Heat has to cross a gap between a row of power transistors and a flat aluminium heat sink. Two such rows exist on each board, which makes 4,000 pieces a year.

- Datum: the board's centre, x across, y along.
- Transistors in one row: six, each 6 x 5 mm, centred at x 17.6 and y ±3, ±9 and ±21.5.
- Gap from their tops to the sink: 1.7 mm, varying a little with the board's rubber mounts.
- Sink: its edges are at x 20.5 and y ±24.
- Rubber mounts, 6 mm across, rise through the gap at x 15.25, y ±15.25.
- Heat: up to 7.5 W a row in steady use.
- It must insulate, stay put during assembly, and press only lightly on the board.

The gap varies, so a soft sheet suits it better than paste or a metal block. I use tacky, ceramic-filled silicone of 3 W/m K, which insulates and sticks to the sink by itself. It is cut on a steel-rule die.

At 2 mm thick it is squeezed by 15% in the 1.7 mm gap. That keeps contact when the mounts give a little, and loads the board lightly. Six transistors offer 180 mm², so the pad has about 3.1 K/W, or 24 K at 7.5 W.

It is 10.5 mm wide and centred on the mounts' line, which brings its outer edge flush with the sink's and covers nearly all of the transistors' tops. Its 48 mm length matches the sink. Two 6.2 mm holes pass the mounts, and fall between the transistors. The corners are rounded to 1 mm.

The model, in CadQuery:

```python
"""Gap pad. The origin is the middle of its underside, which lies at x 15.25, y 0 from the board's centre."""

import cadquery as cq

STACK_PITCH = 30.5
GROMMET_D = 6
SINK_W = 41
SINK_L = 48
GAP_PAD_W, GAP_PAD_T, GAP_PAD_R, GAP_PAD_HOLE = SINK_W - STACK_PITCH, 2, 1, GROMMET_D + 0.2  # the sink presses it on the transistors by 15%

pad = (
    cq.Workplane("XY")
    .rect(GAP_PAD_W, SINK_L)
    .pushPoints([(0, STACK_PITCH / 2), (0, -STACK_PITCH / 2)])
    .circle(GAP_PAD_HOLE / 2)
    .extrude(GAP_PAD_T)
    .edges("|Z and (<X or >X)")
    .fillet(GAP_PAD_R)
)

result = pad
```
